Inside a motor's aluminium end cap, soldered leads run close over the metal floor. Something must keep the two apart, should a lead's insulation wear or a strand stand up.

From the cap's centre, on the floor:
- Hub 27.4 mm across, with a 0.5 mm fillet at its foot.
- Walls: an octagon 38.5 mm across flats, with a 0.8 mm fillet.
- Four bosses, 8.4 mm across, on a 31 mm square.
- The leads leave through the middle of one flat, where a recess 11 mm wide reaches out to 19.8 mm. A silicone grommet round the leads fills this recess from 19.1 mm outward, down to the floor.
- Height between floor and leads: 0.5 mm.

The supply is 24 V, and the winding near by reaches 118 °C. The part must stay in place while the cap stands open on the bench. Yearly need: 30,000.

A flat barrier in a 0.5 mm space calls for film. Polyester (PET) of 0.25 mm insulates far beyond 24 V and leaves 0.25 mm free under the leads. It is bought self-adhesive, so it stays put in the open cap, and a steel-rule die cuts it in one stroke.

The outline follows the floor with a little room all round, because a film that climbs a fillet lifts off:
- The hole is 28.6 mm, just outside the hub's fillet at 28.4 mm.
- The octagon is 35 mm across flats. Its diagonal flats lie 17.5 mm from the centre, and the bosses begin at 17.7 mm.
- A tab 9 mm wide runs out to 19.05 mm, into the recess, so the leads stay covered until the grommet takes them. The gap to the grommet is only 0.05 mm, less than die and hand may stray, but the soft silicone gives where the film's edge gets under it.

Outer corners of the octagon and the tab are rounded to 0.5 mm.

CAD program (FreeCAD, mm):

```python
"""Insulating sheet."""

import math

import FreeCAD as App
import Part
from FreeCAD import Vector

POLES = 8
POLE_PITCH = 360 / POLES
RIM_R = 19.05
FILM_T, FILM_R, FILM_BORE, FILM_TAB_W, FILM_CORNER = 0.25, 17.5, 28.6, 9, 0.5


def octagon(flat_r, height, corner_r=0):
    r = flat_r / math.cos(math.radians(POLE_PITCH / 2))
    angles = [math.radians((i + 0.5) * POLE_PITCH) for i in range(POLES)]
    points = [Vector(r * math.cos(a), r * math.sin(a), 0) for a in angles]
    outline = Part.Face(Part.makePolygon(points + points[:1]))
    prism = outline.extrude(Vector(0, 0, height))
    if corner_r:
        corners = [e for e in prism.Edges if abs(e.CenterOfMass.z - height / 2) < 1e-4]
        prism = prism.makeFillet(corner_r, corners)
    return prism


# Self-adhesive, on the rear cap's floor, its tab under the leads
sheet = octagon(FILM_R, FILM_T, FILM_CORNER)
tab = Part.makeBox(FILM_TAB_W, RIM_R, FILM_T, Vector(-FILM_TAB_W / 2, 0, 0))
sheet = sheet.fuse(tab).removeSplitter()

# Upright edges at the tab's tip and root
tab_corners = [
    e for e in sheet.Edges
    if abs(e.CenterOfMass.z - FILM_T / 2) < 1e-4
    and abs(abs(e.CenterOfMass.x) - FILM_TAB_W / 2) < 1e-4
    and e.CenterOfMass.y > 0
]
sheet = sheet.makeFillet(FILM_CORNER, tab_corners)
sheet = sheet.cut(Part.makeCylinder(FILM_BORE / 2, FILM_T + 2, Vector(0, 0, -1)))

result = sheet
Part.show(result)
```
